Design the bracket that holds one arm of our serving robot to its frame. The arm is screwed to the bracket on the bench, and the two then go onto the robot together.

Take the robot's middle and the top of its shoulder plate as datum. The plate has M6 threads 54 and 70 mm out, 18 mm before and behind the middle. The head's bracket fills the first 43 mm. The arm's tube axis is level, 52 mm up. Its 60 mm flange has its inner face 92 mm out, with four M6 threads on a 44 mm circle and a 5 mm dowel 22 mm above the axis. The 25 mm tube end stands 4 mm proud of that face.

The tray presses down with 50 N, 455 mm ahead. Welded arms vary, so the hand must be able to swing about 5 mm each way to meet a tray screw 420 mm ahead. Quantity: 400 a year.

A level foot and an upright ear, bent from one piece of 6 mm steel, connect the two faces. The part is laser-cut, bent, drilled and powder-coated.

The foot starts 44 mm out, 1 mm clear of the head's bracket, and the ear's outer face is at 92 mm. Both are 64 mm wide. The ear's top is rounded about the tube's axis and covers the flange with 2 mm to spare. A 25.4 mm hole centres the tube's end, and a 5.3 mm hole takes the dowel that sets the arm's angle.

The tray twists the foot with 23 N m. Through the outer pair of holes, 51 mm of width remain, and the stress is about 40 MPa.

The foot's 6.6 mm holes provide the swing. They let M6 screws shift 0.3 mm at 20 mm from the pattern's centre, which becomes about 6 mm at the tray's front screw.

The part in build123d (millimetres):

```python
"""Shoulder yoke."""

import math
from build123d import *

CLEAR = {3: 3.4, 4: 4.5, 5: 5.5, 6: 6.6, 8: 9}  # clearance holes
SHOULDER_Z = 1192
CORE_D = 25
FLANGE_X = 92
FLANGE_PCD = 44
DOWEL_D = 5
MAST_TOP = 1126
FOOT_T = 8
YOKE_T = 6
YOKE_W = 64
YOKE_FOOT_X = 44
YOKE_SCREWS = (16, 36)
YOKE_SCREW_X = 62
YOKE_Z = MAST_TOP + FOOT_T + YOKE_T  # the shoulder plate's top


def sin(degrees):
    return math.sin(math.radians(degrees))


def cos(degrees):
    return math.cos(math.radians(degrees))


def grid(size, centre=(0, 0)):
    """The corners of a rectangle of holes."""
    return sorted({(centre[0] + i * size[0] / 2, centre[1] + j * size[1] / 2) for i in (-1, 1) for j in (-1, 1)})


def circle_of(pcd, count, start=45):
    """Holes on a pitch circle."""
    return [(pcd / 2 * cos(start + k * 360 / count), pcd / 2 * sin(start + k * 360 / count)) for k in range(count)]


def bend_radius(t):
    """The inside radius of a bend in sheet t thick."""
    return t if t < 5 else 1.25 * t


def folded(line, t):
    """The section of a bent sheet from its middle line."""
    with BuildSketch() as section:
        with BuildLine():
            FilletPolyline(*line, radius=bend_radius(t) + t / 2)
        trace(line_width=t)
    return section.sketch


YOKE_RISE = SHOULDER_Z - YOKE_Z
YOKE_LINE = [(YOKE_FOOT_X, YOKE_T / 2), (FLANGE_X - YOKE_T / 2, YOKE_T / 2), (FLANGE_X - YOKE_T / 2, YOKE_RISE + YOKE_W / 2)]
YOKE_EAR_HOLES = [(CORE_D + 0.4, [(0, 0)]), (CLEAR[6], circle_of(FLANGE_PCD, 4)), (DOWEL_D + 0.3, [(0, FLANGE_PCD / 2)])]
YOKE_FOOT_HOLES = grid(YOKE_SCREWS, (YOKE_SCREW_X, 0))

section = folded(YOKE_LINE, YOKE_T)
with BuildPart() as part:
    with BuildSketch(Plane.XZ):
        add(section)
    extrude(amount=YOKE_W / 2, both=True)
    with BuildSketch(Plane.YZ), Locations((0, YOKE_RISE)):
        Circle(YOKE_W / 2)
        Rectangle(YOKE_W + 2, 2 * YOKE_RISE, align=(Align.CENTER, Align.MAX))
        for d, places in YOKE_EAR_HOLES:
            with Locations(*places):
                Circle(d / 2, mode=Mode.SUBTRACT)
    extrude(amount=FLANGE_X + 1, mode=Mode.INTERSECT)
    with Locations(*YOKE_FOOT_HOLES):
        Cylinder(CLEAR[6] / 2, 4 * YOKE_T, mode=Mode.SUBTRACT)

result = part.part
```
